- Job: carry a steering column's tilting housing on a fixed bracket, and slide forward with it in a crash.
- Datum: shaft axis; x forward from the lower bearing's rear face, z up.
- Bracket: rails with tops at z = 13, undersides 8.5, inner edges about y = ±47.4; walls at ±54. Shoes 2 mm thick lie on the rails.
- Sprung clamps, 690 N each and solid after 0.1 mm, under the rails at (−125, ±63.5) and (6, ±58), each set by an M8 set screw from below.
- Housing: 62 wide, top at z = 29.5. It swings 1° up and 6.75° down on 14 mm bushes at x = 25, z = 19, flanges seated at y = ±37.2. Its base plate, top at z = −36, lands on the carriage's lower edge at 1° up.
- M20 x 1 side pads at x = −98, z = −6.
- Height nut at (−132, −45.5, −19), in 14 mm high blocks that shift from 0.7 mm rearward to 3.4 mm forward as the housing tilts.
- Tear plate: M5 at (−24.5, ±28), z = 39.
- Shear pins, 4 mm, at (−111, ±60); stop pin, 8 mm, at x = −131, z = −12.
- 600 N up or down at x = −333; 3.5 kN in a crash.
- 25,000 a year.

Many bores must keep their places to each other, so this is one A380 die casting with the bores machined afterwards.

Two cheeks, 5.5 mm thick at the parting line, stand beside the housing. A 5 mm roof ties them, and so does a brace up to 4.5 mm thick further back. The brace's underside at z = 32 clears the raised housing by about 0.8 mm. No tie can cross at the side pads' height, because the housing swings there.

Arms outside the cheeks rest on the shoes. With 600 N up, the rear clamps must hold at least 600 × 324 / 116 = 1.7 kN, or 840 N each. That is more than their 690 N, so the carriage lifts 0.1 mm there until they go solid. The load gathers at the arms' ends, where the walls are 6 mm thick with a 2 mm root radius. Wings reach under the rails to the clamps, and 4 mm gussets tie them to those end walls.

Lugs below hold the height nut's outer block and the stop pin.

The part in CadQuery (millimetres):

```python
"""Carriage."""

from math import cos, radians, tan
import cadquery as cq

DRAFT = 1.5
SIDES = (-1, 1)
SCREW_DEPTH = 10
TILT = (-6.75, 1)
PIVOT = (25, 19)  # x, z
STOP_PIN = (-131, -12)
STOP_D = 8
HEIGHT_NUT = (-132, -45.5, -19)
BLOCK, BLOCK_SHIFT, BLOCK_SLOT_R = (16, 14, 7.5), (-1.4, 4.1), 4  # the pins turn in two blocks, which slide in the carriage
ADJUSTER = (20, 11)
PAD_SPOT = 23.5
GUIDE = (-98, -6)
SHOE_T = 2
BUTTON = (12.5, 2)
SHEAR_PIN = (-111, 60)
SHEAR_D = 4
PARTING = 3
FLANGE = (8.5, 13)
RAIL_Y = 47
MOUNT_X = (-104, 56)
TONGUE_X = -24.5
TONGUE_Y = 28
TONGUE_Z = 39
CHEEK, ROOF, ROOF_X = (32.5, 38), (31.5, 36.5), (-36, 2)
BRACE_X, BRACE_Z = (-70, -55), 32  # a second bridge ties the cheeks near the side pads, under the bracket's arch
ARM_X, ARM_Y, ARM_Z = (-116.5, -6), (49, 53.7), (19, 23.5)
CHEEK_LINE = [(-141, PARTING), (-140, ARM_Z[1], 2), (-114, ARM_Z[1], 30), (-66, ROOF[1], 20), (4, ROOF[1], 5), (12, 30, 5), (35.5, 30, 9), (36.5, PARTING)]
ARM_END, ARM_ROOT = 6, 2  # the walls that close an arm and hold its shoe, and their radius over the rail
WING_X, WING_Y = ((-144.5, -117), (-3, 15)), (73, 67.5)
WING_TOP = FLANGE[0] - 0.4  # the buttons bridge this gap
GUSSETS, GUSSET_T, GUSSET_TOP, GUSSET_R = (7, 16), 4, 20, 1.5  # the rear and the front one's length; their thickness, top and root radius
GUSSET_CORE = (ARM_X[0] + 2, 40.5, 4.5, 13)  # x, y, size and top of the core that thins the metal beside a rear gusset
GIB_SCREWS, GIB_BOSS, POCKET_Z = [(-125, 63.5), (6, 58)], -8, 1  # x, y; the z of their bosses' feet, and of the floor under the buttons
LUG, TIE, TIE_Z = (52.5, 58.5), 3, (-3, -9)  # a stop screw in the height screw's tip, and its spanner, pass under the rear tie
NOSE, NOSE_Y = (-137.5, 20, 5), 45  # x, z and size of a spare hole
BUSH, BUSH_SEAT = (12, 14, 7, 20, 1), 37.2  # bore, outside, length, flange and its thickness
HOUSING_Z = (-36, 29.5)
TONGUE_SCREWS = [(TONGUE_X, s * TONGUE_Y) for s in SIDES]
GIB_HOLES = [(x, s * y) for x, y in GIB_SCREWS for s in SIDES]
SHEAR_PINS = [(SHEAR_PIN[0], s * SHEAR_PIN[1]) for s in SIDES]


def shape(points):
    """A face through corner points; a third number is that corner's radius."""
    corners = [p[:2] for p in points]
    s = cq.Sketch().polygon([*corners, corners[0]])
    for x, y, r in (p for p in points if len(p) > 2):
        s = s.vertices(cq.selectors.NearestToPointSelector((x, y, 0))).fillet(r).reset()
    return s


def section(half):
    return shape(half + [(-y, *rest) for y, *rest in half[::-1]])


def oblong(xs, ys, r=0):
    return shape([(xs[i], ys[j], *[r] * bool(r)) for i, j in ((0, 0), (1, 0), (1, 1), (0, 1))])


def along_x(face, x0, x1):
    return cq.Workplane("YZ", origin=(x0, 0, 0)).placeSketch(face).extrude(x1 - x0)


def along_y(face, y0=-120, y1=120):
    return cq.Workplane("XZ", origin=(0, y0, 0)).placeSketch(face).extrude(y0 - y1)


def bore(x, z, d, y0=-120, y1=120):
    """A cylinder along y."""
    return cq.Workplane("XZ", origin=(x, y0, z)).circle(d / 2).extrude(y0 - y1)


def drilled(points, d, z0, z1):
    """Cylinders along z."""
    return cq.Workplane("XY", origin=(0, 0, z0)).pushPoints(points).circle(d / 2).extrude(z1 - z0)


def drafted(face, z0, z1, angle=DRAFT, r=0):
    """A face extruded from z0 to z1, narrowing on its way; r rounds its top."""
    part = cq.Workplane("XY", origin=(0, 0, z0)).placeSketch(face).extrude(z1 - z0, taper=angle)
    return part.faces(">Z").edges().fillet(r) if r else part


def stud(x, y, d, z0, z1, angle=DRAFT):
    """A round feature from z0 to z1, narrowing on its way."""
    height = abs(z1 - z0)
    cone = cq.Solid.makeCone(d / 2, d / 2 - height * tan(radians(angle)), height,
                             cq.Vector(x, y, z0), cq.Vector(0, 0, z1 - z0))
    return cq.Workplane(obj=cone)


def lean(height):
    return height * tan(radians(DRAFT))


def pair(part):
    """A feature and its image across the column's middle."""
    return part.union(part.mirror("XZ"))


def carriage_arm():
    return drafted(oblong(ARM_X, (CHEEK[0] + 1, ARM_Y[1])), PARTING, ARM_Z[1], r=1.2)


def carriage_room():
    """All that is hollow under the carriage: between its cheeks, under its arms and over the height screw."""
    over_rail = along_x(shape([(RAIL_Y - 0.7, PARTING), (60, PARTING), (60, FLANGE[1] + SHOE_T), (RAIL_Y - 0.3, FLANGE[1] + SHOE_T, ARM_ROOT)]), -150, 45)
    under_arm = drafted(oblong((ARM_X[0] + ARM_END, ARM_X[1] - ARM_END), (CHEEK[1], ARM_Y[0]), 2), PARTING, ARM_Z[0], r=1.2)
    bridges = [corner for (x0, x1), z in ((BRACE_X, BRACE_Z), (ROOF_X, ROOF[0])) for corner in ((x0 - 0.4, 40), (x0, z, 1), (x1, z, 1), (x1 + 0.4, 40))]
    over_screw = (
        cq.Workplane("XY", origin=(HEIGHT_NUT[0], HEIGHT_NUT[1], PARTING))
        .slot2D(1.2 + 13.6, 13.6)
        .extrude(6.5, taper=2.5)
    )
    core = stud(*GUSSET_CORE[:3], PARTING, GUSSET_CORE[3], 3).faces(">Z").edges().fillet(1)
    return (
        along_x(section([(CHEEK[0] + lean(37), PARTING - 37), (CHEEK[0] - lean(37), PARTING + 37)]), -150, 45)
        .intersect(along_y(shape([(-149, -34), (-147, 40), *bridges, (42, 40), (44, -34)])))
        .cut(pair(stud(TONGUE_X, TONGUE_Y, 12, ROOF[0], TONGUE_Z - 8.5, 5)))
        .union(pair(carriage_arm().intersect(over_rail.union(under_arm))))
        .union(over_screw)
        .union(pair(core))
    )


def landing(x, r):
    """A rounded corner of the carriage's lower edge, on which the base plate lands when the wheel is highest."""
    a = radians(TILT[1])
    return x, PIVOT[1] + (HOUSING_Z[0] - PIVOT[1]) / cos(a) + (PIVOT[0] - x) * tan(a), r


def gusset(x, way, length):
    """A web and a sloping rib that tie a wing to the arm's end wall at x. The rib's root radius runs out at the rail's edge."""
    outer, inner, high = RAIL_Y - GUSSET_R, RAIL_Y - GUSSET_R - GUSSET_T, GUSSET_TOP - WING_TOP
    side = shape([(x - way, PARTING), (x + way * length, PARTING), (x + way * length, WING_TOP), (x - way, GUSSET_TOP)])
    across = shape([(CHEEK[0] + 1, PARTING), (RAIL_Y + 0.3, PARTING), (RAIL_Y + 0.15, WING_TOP), (outer, WING_TOP, GUSSET_R), (outer - lean(high), GUSSET_TOP),
                    (inner + lean(high), GUSSET_TOP), (inner, WING_TOP, 1), (CHEEK[0] + 1, WING_TOP)])
    return along_y(side).intersect(along_x(across, -150, 45))


def nose_rib():
    """A rib from the nose to the arm's end wall, with a hollow corner where they meet."""
    grow = lean(ARM_Z[1] - PARTING)
    x, y = ARM_X[0] + grow, 39.5 - grow
    corner = drafted(shape([(-150, y), (x, y, 6 + grow), (x, 60), (-150, 60)]), ARM_Z[1], PARTING)
    return drafted(oblong((NOSE[0], ARM_X[0] + 3), (30, RAIL_Y)), PARTING, ARM_Z[1]).cut(corner)


def carriage_casting():
    rear = WING_X[0]
    cove = section([(46, ARM_Z[0]), (46, ARM_Z[1]), (CHEEK[1] - 0.7, ARM_Z[1], 7), (CHEEK[1] - 1, 40)])
    body = (
        along_x(section([(CHEEK[1], PARTING), (CHEEK[1] - lean(37), PARTING + 37)]), -150, 45)
        .union(along_x(cove, -150, 45).intersect(drafted(oblong(ARM_X, (-60, 60)), PARTING, 40)))
        .intersect(along_y(shape(CHEEK_LINE)))
        .union(pair(carriage_arm()))
        .union(pair(nose_rib()))
    )
    for xs, reach in zip(WING_X, WING_Y):
        wing = drafted(shape([(xs[0], 30), (xs[1], 30), (xs[1], reach, 3), (xs[0], reach, 6)]), PARTING, WING_TOP)
        root = drafted(oblong((xs[1] - 5, xs[1] + 3), (30, 46)), PARTING, WING_TOP)
        body = body.union(pair(wing.union(root)))
    for x, s, length in zip(ARM_X, SIDES, GUSSETS):
        body = body.union(pair(gusset(x, s, length)))
    body = body.union(pair(drafted(oblong((rear[1] - 8, SHEAR_PIN[0] + 5), (SHEAR_PIN[1] - 5, WING_Y[0]), 3), PARTING, WING_TOP)))  # for the shear pin
    nose = drafted(oblong((NOSE[0] - 4.7, NOSE[0] + 4.7), (30, NOSE_Y), 1), PARTING, 26)
    nose_round = cq.Workplane("XZ", origin=(NOSE[0], 0, NOSE[1] - 15)).slot2D(40, 10, 90).extrude(120, both=True)
    body = (
        body.union(pair(nose.intersect(nose_round)))
        .union(pair(stud(TONGUE_X, TONGUE_Y, 13, ROOF[0], TONGUE_Z, 5)))
        .cut(pair(stud(MOUNT_X[0], 47.5, 6, ARM_Z[1], ARM_Z[1] - 2.5, 10)))
    )
    # skirts, lugs for the height nut and the stop pin, ribs that tie them, and bosses for the gib screws
    skirt = shape([(rear[0], PARTING), landing(rear[0] + lean(35), 7), landing(-114, 20), (-86, -21, 10), (-78, -6, 8), (14, -6, 8), (23, PARTING)])
    skirts = section([(CHEEK[1], PARTING), (CHEEK[1] - lean(25), PARTING - 37)])
    body = body.union(along_y(skirt).intersect(along_x(skirts, -150, 45)))
    lug = shape([(rear[0], PARTING), landing(rear[0] + lean(35), 6), landing(rear[1] - lean(35), 6), (rear[1], PARTING)])
    body = body.union(pair(along_y(lug).intersect(drafted(oblong((-150, -110), LUG), PARTING, -34))))
    for xs, z in zip(((rear[0], rear[0] + TIE), (rear[1] - TIE, rear[1])), TIE_Z):
        body = body.union(pair(drafted(oblong(xs, (CHEEK[1] - 2, LUG[0] + 2)), PARTING, z)))
    for x, y in GIB_SCREWS:
        body = body.union(pair(stud(x, y, 17.5, PARTING, POCKET_Z - 3, 3)))
        body = body.union(pair(stud(x, y, 15, PARTING, GIB_BOSS, 3)))
    x, y = GIB_SCREWS[1]
    body = body.union(pair(drafted(oblong((x - 2.7, x + 2.7), (CHEEK[1] - 2, y)), PARTING, GIB_BOSS + 2)))
    body = body.cut(carriage_room())
    for x, y in GIB_HOLES:
        body = body.cut(stud(x, y, BUTTON[0] + 0.1, POCKET_Z, WING_TOP + 1, -2.5))
    return body


def block_slot():
    x, _, z = HEIGHT_NUT
    return (x - BLOCK[0] / 2 + BLOCK_SHIFT[0], x + BLOCK[0] / 2 + BLOCK_SHIFT[1]), (z - BLOCK[1] / 2, z + BLOCK[1] / 2)


result = (
    carriage_casting()
    .cut(bore(*PIVOT, BUSH[1]))
    .cut(pair(bore(*PIVOT, BUSH[3] + 1, BUSH_SEAT, 45)))
    .cut(bore(*NOSE))
    .cut(along_y(oblong(*block_slot(), BLOCK_SLOT_R), -70, 0))
    .cut(bore(*GUIDE, ADJUSTER[0], -45, 45))
    .cut(bore(*GUIDE, PAD_SPOT, BUSH_SEAT, 45))
    .cut(bore(*STOP_PIN, STOP_D, 0, 70))
    .cut(drilled(TONGUE_SCREWS, 5, TONGUE_Z, TONGUE_Z - SCREW_DEPTH))
    .cut(drilled(GIB_HOLES, 8, GIB_BOSS, POCKET_Z + 1))
    .cut(drilled(SHEAR_PINS, SHEAR_D, PARTING, PARTING + 6))
)
```
